In the scissor jack of a flood barrier, this piece gathers the ends of two arms and passes their thrust to the frame. The arms turn on two parallel rivets 32.5 mm apart. Each arm is 32.24 mm wide along its rivet, and its end sweeps a radius of 18.75 mm. The rivets have a 9.85 mm shank that steps down to an 8.35 mm tail at the far side. Thrust leaves through a flat 6.35 mm steel plate that is welded on behind, and the frame's socket begins 35 mm behind the plane of the rivets. The jack's 12.7 mm screw runs parallel to that plane, its axis at least 29 mm in front. At worst each arm pushes with 10 kN at 40° to the screw, which makes 13 kN of thrust in all. It works in damp, and 2,000 a year are wanted.

Two arms side by side in double shear call for a U. It is laser cut from 2.66 mm S355MC, bent, welded to the plate in the grooves of the two bends and across both ends, and only then zinc plated; the 2.5 mm inside radius is under one thickness, hence the cold-forming grade.

The cheeks stand 32.84 mm apart, 0.3 mm clear of the arms on each side. The back's outer face lies 23.5 mm behind the rivets, which leaves 2.1 mm between its inner face and the sweeping arm ends.

One cheek has 10 mm holes for the shanks, the other 8.5 mm holes for the tails, so each rivet's shoulder stops against the second cheek. With 5 kN on each hole, the smaller ones bear 5,000 / (8.35 × 2.66) = 225 MPa. The cheeks are 50.8 mm high, which leaves 9 mm from rivet axis to end, and run 13 mm forward of the rivets with 4 mm corners.

The model, in CadQuery:

```python
"""Wide bracket."""

import cadquery as cq

ARM_T = 2.66
NARROW = 21
PLAY = 0.3
WIDE = NARROW + 2 * (ARM_T + PLAY)
MODULE = 2.5
TEETH = 13
PITCH_R = MODULE * TEETH / 2
BRACKET_BACK = 23.5
BRACKET_LIP = 13
BRACKET_H = 50.8
BRACKET_CORNER = 4
BRACKET_T = 2.66
BRACKET_R = 2.5
RIVET_HOLE = 10
TAIL_HOLE = 8.5


def bracket_inside(arm_inside):
    return arm_inside + 2 * (ARM_T + PLAY)


arm_inside = WIDE

inside = bracket_inside(arm_inside)
channel = (
    cq.Workplane("XY", origin=(-BRACKET_LIP, 0, 0))
    .box(BRACKET_LIP + BRACKET_BACK - BRACKET_T, inside, BRACKET_H, centered=(False, True, True))
    .edges("|Z and >X")
    .fillet(BRACKET_R)
)
u = (
    cq.Workplane("XY", origin=(-BRACKET_LIP, 0, 0))
    .box(BRACKET_LIP + BRACKET_BACK, inside + 2 * BRACKET_T, BRACKET_H, centered=(False, True, True))
    .edges("|Z and >X")
    .fillet(BRACKET_R + BRACKET_T)
    .cut(channel)
    .edges("|Y and <X")
    .fillet(BRACKET_CORNER)
)
for way, hole in ((1, RIVET_HOLE), (-1, TAIL_HOLE)):
    holes = (
        cq.Workplane("XZ")
        .pushPoints([(0, -PITCH_R), (0, PITCH_R)])
        .circle(hole / 2)
        .extrude(way * inside)
    )
    u = u.cut(holes)

result = u
```
